The robot's last module shows its state by a glowing line all round, visible from any side. Please design the piece that glows. The module has a round seat for it, 81 mm in diameter and 4 mm long. At one end is a shoulder, at the other the rim of the tool flange; both are 86 mm across. Six 2.5 mm holes come out through the seat, evenly spaced and centred 1.5 mm from the shoulder, with LEDs behind them.

The piece carries no load but turns with the wrist and gets wiped clean of glass dust. Cables pass close by, so nothing should stand proud of the module. It goes on before the tool flange, and we need 20 a year.

The light should leave as one line, so the piece is a closed ring, of opal acrylic. At 20 a year I turn it from tube.

With the LEDs behind the six holes it misses that line. Light that comes in through the bore leaves through the outside within about 2 mm sideways, so the holes show as spots some 7 mm wide with 38 mm of dark between them, too far for opal acrylic to bridge. So I ask the module's designer to put a continuous LED strip round the seat in their place, 3 mm wide and at most 1.5 mm thick. It lies in a step turned to 78 mm diameter over the 3.2 mm of the seat next to the flange; its ends meet within 2 mm at one of the holes, which its leads pass. Light spreads about that far from each end, so the joint isn't dark. The step leaves 0.8 mm of seat to centre and bond the ring, and shoulder and flange keep it in place endways.

The ring is 86 mm outside, flush with the module, so cables have no edge to catch on. It is turned to 3.9 mm wide and not over. The seat's full 4 mm would leave no play: a ring a few hundredths over would hold the tool flange off the module and be squeezed by its screws. Adhesive fills the hairline that remains, so there is no groove for dust. The bore is 81.2 mm. That gives 0.1 mm all round for a film of adhesive, and the ring isn't stretched over its seat, which matters because stressed acrylic cracks easily.

What remains is a 2.4 mm wall with a plain rectangular section. There are no holes or notches, so it can be fitted at any angle and either way round.

CAD program (CadQuery, mm):

```python
"""Light ring."""

import cadquery as cq

END_SOCKET_R = 43
LIGHT_WIDTH = 4
LIGHT_BORE = 40.5
LIGHT_PLAY = 0.1  # endways, so that the tool flange seats on the module and not on the ring

result = (
    cq.Workplane("XY")
    .circle(END_SOCKET_R)
    .circle(LIGHT_BORE + 0.1)
    .extrude(LIGHT_WIDTH - LIGHT_PLAY)
)
```
